A servo's motor turns a 10-tooth brass pinion, module 0.3 with a profile shift of +0.35. The wheel you are to design takes that drive at 8.55 mm centres and slows it 4.7 times, to about 3,400 rpm.

It is fixed to a hardened steel pinion with 12 teeth of module 0.3, also shifted by +0.35. For 1.2 mm at its lower end, up to a shoulder, that pinion's teeth are turned down to 3.9 mm across. The pair spins on a fixed-height seat and can rise 0.15 mm. The next gear begins 1.6 mm above the seat.

The wheel drops into a round pocket 14.9 mm across. The motor's 12 mN m becomes 56 mN m here. It runs in grease. 20,000 a year are needed.

The reduction fixes 47 teeth. With a shift of -0.35 to suit the pinion, the wheel is 14.5 mm over its tips and has about 0.2 mm all round in the pocket.

The teeth carry only 56 mN m / 7.05 mm = 8 N, so the wheel is brass: quick to turn and hob, with no heat treatment to distort it. A width of 1.2 mm fills the turned-down length of the steel pinion and leaves 0.4 mm under the next gear, more than the 0.15 mm it can rise.

Torque passes through the bore. It is broached to the outline of the pinion's own shortened teeth, 0.01 mm tight a side, and pressed on against the shoulder. The twelve teeth act as a spline, so the torque doesn't depend on friction or glue.

The blank stays a plain disc. Each tooth is thinned by 0.03 mm, so the mesh stays free if the motor sits slightly close.

CAD program (FreeCAD, mm):

```python
"""Wheel 1."""

import math

import FreeCAD as App
import Part
from FreeCAD import Vector

STAGES = [
    (0.3, 10, 47),  # module, pinion's teeth, wheel's teeth; wheel 1 is small enough to drop into its 14.9 mm pocket
    (0.3, 12, 49),
    (0.3, 12, 49),
    (0.4, 13, 42),
]
SHIFT = 0.35  # plus on pinions, minus on wheels
THINNING = [0.03, 0.022, 0.014, 0.014]  # off each tooth of a stage: its centres may close by 0.08, 0.06, 0.04 and 0.04
SPLINE_PRESS = 0.01  # a side, of a wheel on its pinion's stubbed teeth
WHEEL_1_W = 1.2
STUB_D = {1: 3.9, 2: 3.9, 3: 5.5}


def polar(r, degrees):
    return Vector(r * math.cos(math.radians(degrees)), r * math.sin(math.radians(degrees)), 0)


def tip_d(module, count, shift):
    return module * (count + 2 + 2 * shift)


def flank(stage, count, shift, tip=None, grow=0.0):
    """Radius and half angle of an involute tooth: at the root, at three places on the flank, the last its tip."""
    module = STAGES[stage][0]
    pitch, pressure = module * count / 2, math.radians(20)
    base = pitch * math.cos(pressure)
    root, top = pitch + module * (shift - 1.25) + grow, (tip or tip_d(module, count, shift)) / 2 + grow
    thick = module * (math.pi / 2 + 2 * shift * math.tan(pressure)) - THINNING[stage] + 2 * grow

    def half(r):
        roll = math.acos(min(base / r, 1))
        return math.degrees(thick / (2 * pitch) + math.tan(pressure) - pressure - math.tan(roll) + roll)

    foot = max(root, base)
    return [(r, half(r)) for r in (root, foot, foot + 0.4 * (top - foot), top)]


def stub_flank(gear, grow=0.0):
    return flank(gear, STAGES[gear][1], SHIFT, STUB_D[gear], grow)


def teeth(count, half):
    """A toothed outline from one flank, with a tooth on +x."""
    root, top, step = half[0], half[-1], 360 / count
    edges = []
    for k in range(count):
        turn = k * step
        r1, f1, m1, t1 = [polar(r, turn - a) for r, a in half]
        r2, f2, m2, t2 = [polar(r, turn + a) for r, a in half]
        next_root = polar(root[0], turn + step - root[1])
        edges += [
            Part.LineSegment(r1, f1).toShape(),
            Part.Arc(f1, m1, t1).toShape(),
            Part.Arc(t1, polar(top[0], turn), t2).toShape(),
            Part.Arc(t2, m2, f2).toShape(),
            Part.LineSegment(f2, r2).toShape(),
            Part.Arc(r2, polar(root[0], turn + step / 2), next_root).toShape(),
        ]
    return Part.Face(Part.Wire(edges))


def wheel_teeth(stage):
    count = STAGES[stage][2]
    return teeth(count, flank(stage, count, -SHIFT))


def stub_teeth(gear, grow=0.0):
    return teeth(STAGES[gear][1], stub_flank(gear, grow))


gear = 1
width = WHEEL_1_W

wheel = wheel_teeth(gear - 1).extrude(Vector(0, 0, width))
wheel = wheel.cut(stub_teeth(gear, -SPLINE_PRESS).extrude(Vector(0, 0, width)))

result = wheel
Part.show(result)
```
